Below a kiosk's screen, a thin front panel needs backing at its lower edge, or it gives when someone presses it. A round spacer with an M5 thread comes back from the panel and ends 2 mm in front of the mast. Design the piece that carries it.

The mast is two upright aluminium profiles, 30 mm wide, centred at x = ±80. Their front faces are y = 0, and slot nuts M6 sit in them at the spacer's height, z = 0. Pins stick out of the profiles with their tops at z = -16, so that whatever rests on them is at the right height before it is tightened. The spacer's axis is x = 0; its screw comes from behind.

A cable 4 mm thick crosses with its axis at z = -25. Loudspeakers leave about 60 mm of depth in front, and a rib begins at z = 56.

Design for a 100 N push straight onto the spacer. Dry interior, 60 a year.

The push bends a short beam between the profiles. Their inner edges are 130 mm apart, so the moment is 100 x 130/4 = 3.25 N m.

A flat 2 mm strip, 32 mm high, has a modulus of only 18 mm³ beside its middle hole. It would reach 184 MPa, close to the yield of 5052-H32. Folding a 14 mm flange forward along the top makes it an angle, which also bends a little up or down when it is pushed straight back. With that counted, the modulus still rises to about 87 mm³, and the bending stress comes down to 37 MPa. So the piece is an angle, laser cut from 2 mm sheet and folded once. It stays bare inside the body.

It is 190 mm long, the full width over both profiles. At 32 mm high it rests on the pins with its holes at mid-height, level with the slot nuts, and stays 7 mm above the cable's upper side. Two 6.6 mm holes take the mast screws, and one of 5.5 mm the spacer's.

CAD program (CadQuery, mm):

```python
"""Chin bar. An angle across the pillars, which backs the chin panel's lower edge. y = 0 bears on the mast"""

import cadquery as cq

CLEARANCE = {3: 3.4, 4: 4.5, 5: 5.5, 6: 6.6, 8: 9}
MAST_X = 80
RIB_T = 2
CHIN_BAR = (190, 14, 32)

long, deep, high = CHIN_BAR
bar = (
    cq.Workplane("YZ")
    .polyline([
        (0, -high / 2),
        (0, high / 2),
        (-deep, high / 2),
        (-deep, high / 2 - RIB_T),
        (-RIB_T, high / 2 - RIB_T),
        (-RIB_T, -high / 2),
    ])
    .close()
    .extrude(long / 2, both=True)
)
bar = bar.edges(">Y and >Z").fillet(2 * RIB_T)
bar = bar.edges(cq.selectors.NearestToPointSelector((0, -RIB_T, high / 2 - RIB_T))).fillet(RIB_T)

bores = (
    cq.Workplane("XZ")
    .pushPoints([(MAST_X, 0), (-MAST_X, 0)])
    .circle(CLEARANCE[6] / 2)
    .extrude(RIB_T)
)
middle_bore = cq.Workplane("XZ").circle(CLEARANCE[5] / 2).extrude(RIB_T)

result = bar.cut(bores).cut(middle_bore)
```
